Inside each wheel hub of a gas cylinder trolley, a spacer stands between the inner rings of two ball bearings. It does not turn; the hub does.

- The axle journal is 20 mm, with a 1 mm chamfer at its end.
- Inner rings are 27 mm outside. The outer rings turn and must not be touched.
- The hub's shoulders, against which the outer rings could be pressed, are 44 ± 0.15 mm apart. Its bore between them is 38 mm.
- The M16 axle nut is tightened to 35 Nm, about 11 kN. None of this may reach the balls.
- With the wheel off its axle the spacer must stay nearly in line, so that the wheel goes back on without groping.
- 4,000 a year.

To keep the nut's force off the balls, the spacer must be longer than the shoulders are apart, in every pairing. I make it 44.3 ± 0.1 mm: the shortest, 44.2, still beats the widest hub, 44.15.

Its ends are 25 mm outside and 21 mm in bore, so they bear on the inner rings only. That ring has 144 mm², and 11 kN gives 76 MPa, which S235 carries easily.

A plain 25 mm sleeve would drop 6.5 mm in the hub and block the bearing's bore. So the middle carries a 36 mm belt, which lets it drop only 1 mm. The bore then overlaps the journal by 0.5 mm, and the journal's chamfer lifts it. The belt stops 8 mm short of each end, away from the turning rings.

It is turned from tube, faced to length, tumbled and zinc plated.

CAD program (CadQuery, mm):

```python
"""Bearing spacer."""

import cadquery as cq

HUB_L = 68
HUB_BORE = 38
BEARING_W = 12
SHOULDER_Z, BEARING_PROUD = HUB_L / 2 - BEARING_W, 0.3  # the outer bearing is pressed by both rings up to the spacer
SPACER_L = 2 * SHOULDER_Z + BEARING_PROUD  # longer than the hub's shoulders are apart: the spacer, never the balls, takes the nut's force
SPACER_D = 25
SPACER_BORE = 21
SPACER_BELT, SPACER_NECK = HUB_BORE - 2, 8  # the belt keeps the spacer in line while the wheel is off its axle


def ring(outside, bore, length):
    return cq.Workplane("XY").circle(outside / 2).circle(bore / 2).extrude(length)


spacer = ring(SPACER_D, SPACER_BORE, SPACER_L).union(
    ring(SPACER_BELT, SPACER_BORE, SPACER_L - 2 * SPACER_NECK).translate((0, 0, SPACER_NECK))
)

result = spacer
```
